Each wheel of this beach rescue vehicle is also a float and a paddle. We need 400 bodies a year.

Datum: wheel centre, Z along the axle.
- Hub: a 215.9 mm drum passes right through. A disc on each side bolts on by six M10 on 330 mm. The screws' inserts come in weld-in bosses, 34 mm in body, and stand 3.2 mm proud to meet the discs at Z ±185.
- Tyre: a rubber channel, 40 mm wide inside, its crown's underside at radius 740, its lips ending at radius 712. Twenty 12 mm tubes cross under it on a 1,444 mm circle.
- Splash guard: side wall at Z −231, roof at radius 871.
- Vent fitting: 18 mm hole.

Displace at least 0.35 m³ and push water at up to 40 rpm. Loads at the rim: 1,630 N weight, 1,030 N pull, 800 N sideways; 980 N m peak torque. Surf, sand, sun.

A closed hollow body almost 1.5 m across, at 400 a year, suits rotational moulding: one mould and no joint. HDPE takes knocks and sea water. The wall is 5 mm.

The shape is a lens. Broad faces, 364 mm apart, are bolted to both discs, so weight and side force pass in the plane of the walls. The flanks run straight into a ridge 41 mm wide at radius 741, which fills the tyre's channel with a slight pinch. The body displaces over 0.4 m³.

Ten paddles, each 60 mm wide, stand on each flank out to radius 697. The two rows are staggered by half a pitch, which evens out the push.

The bore narrows to a 216.5 mm waist, 40 mm long, that centres the wheel on the drum. From there it opens at 2° each way to leave the mould.

Twelve screws at 165 mm radius share the torque: 980 / 0.165 / 12 = 495 N each. Boss, tube and vent holes are drilled afterwards.

CAD program (CadQuery, mm):

```python
"""Wheel body. Both faces are bolted to the hub, steel insert on aluminium, so that weight, torque and side force pass in the plane of their walls."""

import math
import cadquery as cq

WHEEL_R = 750
WHEEL_WALL, WHEEL_HALF, FIELD_HALF = 5, 185, 177  # half its width over the bosses, and at the edge of the middle field
FIELD_R, FIELD_STEP = 465, 18  # each face's flat middle field ends in a low step
BAND_W = 60
BAND_WALL = 10
BAND_STRETCH = 1
RIDGE_R, RIDGE_HALF, RIDGE_ROUND, RIDGE_FOOT = WHEEL_R - BAND_WALL + BAND_STRETCH, 20.5, 14, 704  # the band straddles this ridge
BAND_BOLTS = 20
BAND_CIRCLE = 1444
RIDGE_HOLE = 12
PADDLES, PADDLE_W, PADDLE_ROOT, PADDLE_R, PADDLE_HALF = 10, 60, 400, 697, 152
PADDLE_PITCH, WHEEL_PHASE = 360 / PADDLES, -12
VENT_R = 300
VENT_HOLE = 18
WHEEL_CIRCLE, HUB_FLAT_R = 330, 210  # six bosses in a flat of each face
HUB_BORE, HUB_LAND, HUB_DRAFT, HUB_ROUND = 216.5, 40, 2, 16  # the bore's waist cools on a mandrel, and centres the wheel on the drum
BOSSES = {8: (28, 44), 10: (34, 60)}  # thread: body and flange of the spin-weld boss that carries an insert in a moulding
INSERT_HEAD = 3.2


def rounded(points):
    """A flat face through (x, y, corner radius) points."""
    face = cq.Face.makeFromWires(cq.Wire.makePolygon([cq.Vector(x, y, 0) for x, y, _ in points], close=True))
    for x, y, r in points:
        if r > 0:
            corner = min(face.Vertices(), key=lambda v: (v.Center() - cq.Vector(x, y, 0)).Length)
            face = face.fillet2D(r, [corner])
    return cq.Sketch().face(face.outerWire())


def inset(points, t):
    """A counter-clockwise outline of (x, y, corner radius) points, moved in by t."""
    out = []
    for a, b, c in zip(points[-1:] + points[:-1], points, points[1:] + points[:1]):
        u = cq.Vector(b[0] - a[0], b[1] - a[1], 0).normalized()
        v = cq.Vector(c[0] - b[0], c[1] - b[1], 0).normalized()
        shift = cq.Vector(-u.y - v.y, u.x + v.x, 0) * (t / (1 + u.dot(v)))
        out.append((b[0] + shift.x, b[1] + shift.y, b[2] and b[2] - t * math.copysign(1, u.cross(v).z)))
    return out


def creases(part):
    """The edges at which two faces meet at an angle."""
    solid = part.val()

    def is_crease(edge):
        f = edge.ancestors(solid, "Face").Faces()
        middle = edge.positionAt(0.5)
        return len(f) == 2 and math.degrees(f[0].normalAt(middle).getAngle(f[1].normalAt(middle))) > 5

    return part.edges().filter(is_crease)


def ring_of(circle, count, start=0):
    return [(circle / 2 * math.cos(math.radians(a)), circle / 2 * math.sin(math.radians(a))) for a in (start + 360 * k / count for k in range(count))]


HUB_FACE = WHEEL_HALF - INSERT_HEAD
BAND_SCREWS = ring_of(BAND_CIRCLE, BAND_BOLTS)
WHEEL_BOSSES = [(x, y, face * HUB_FACE) for face in (-1, 1) for x, y in ring_of(WHEEL_CIRCLE, 6, 30 - WHEEL_PHASE)]


def wheel_skin(t=0):
    """The wheel's outside, moved in by t: a lens with ten paddles on each face, the rows staggered; Z is outboard.
    Its flanks run straight up into the ridge, so that they carry the ground's load in their own plane."""
    mouth = HUB_BORE / 2 + (HUB_FACE - HUB_LAND / 2) * math.tan(math.radians(HUB_DRAFT))
    side = [(RIDGE_R, RIDGE_HALF, RIDGE_ROUND), (RIDGE_FOOT, RIDGE_HALF, 14), (630, 132, 120), (FIELD_R + FIELD_STEP, FIELD_HALF - FIELD_STEP / 2, 30), (FIELD_R, FIELD_HALF, 30),
            (HUB_FLAT_R, HUB_FACE, 0), (mouth, HUB_FACE, HUB_ROUND), (HUB_BORE / 2, HUB_LAND / 2, 0)]
    outline = [(r, -w, c) for r, w, c in side[::-1]] + side
    fin = [(PADDLE_ROOT, 0, 0), (PADDLE_R, 0, 0), (PADDLE_R - 5, PADDLE_HALF, 30), (PADDLE_ROOT, PADDLE_HALF + 10, 0)]
    paddle = (
        cq.Workplane("XZ", origin=(0, PADDLE_W / 2 - t, 0))
        .placeSketch(rounded(inset(fin, t)))
        .extrude(PADDLE_W - 2 * t)
        .edges()
        .filter(lambda e: abs(e.Center().y) > 1 and e.Center().x > PADDLE_ROOT + 20 and e.Center().z > 20)
        .fillet(24 - t)
    )
    outboard = paddle.val()
    inboard = paddle.rotate((0, 0, 0), (1, 0, 0), 180).val()
    body = (
        cq.Workplane("XZ")
        .placeSketch(rounded(inset(outline, t)))
        .revolve(360, (0, 0, 0), (0, 1, 0))
        .union(cq.Workplane("XY").polarArray(0, PADDLE_PITCH / 4, 360, PADDLES).eachpoint(lambda loc: outboard.moved(loc)))
        .union(cq.Workplane("XY").polarArray(0, -PADDLE_PITCH / 4, 360, PADDLES).eachpoint(lambda loc: inboard.moved(loc)))
    )
    return creases(body).fillet(14 + t)


DISH_SLOPE = (HUB_FACE - FIELD_HALF) / (FIELD_R - HUB_FLAT_R)
VENT = cq.Plane(origin=(0, VENT_R, -HUB_FACE + (VENT_R - HUB_FLAT_R) * DISH_SLOPE), xDir=(1, 0, 0), normal=(0, DISH_SLOPE, -1))

result = (
    wheel_skin()
    .cut(wheel_skin(WHEEL_WALL))
    .cut(cq.Workplane(VENT).cylinder(4 * WHEEL_WALL, VENT_HOLE / 2))
    .cut(cq.Workplane("XY").pushPoints(WHEEL_BOSSES).cylinder(4 * WHEEL_WALL, BOSSES[10][0] / 2))
    .cut(cq.Workplane("XY").pushPoints(BAND_SCREWS).cylinder(BAND_W, RIDGE_HOLE / 2))
)
```
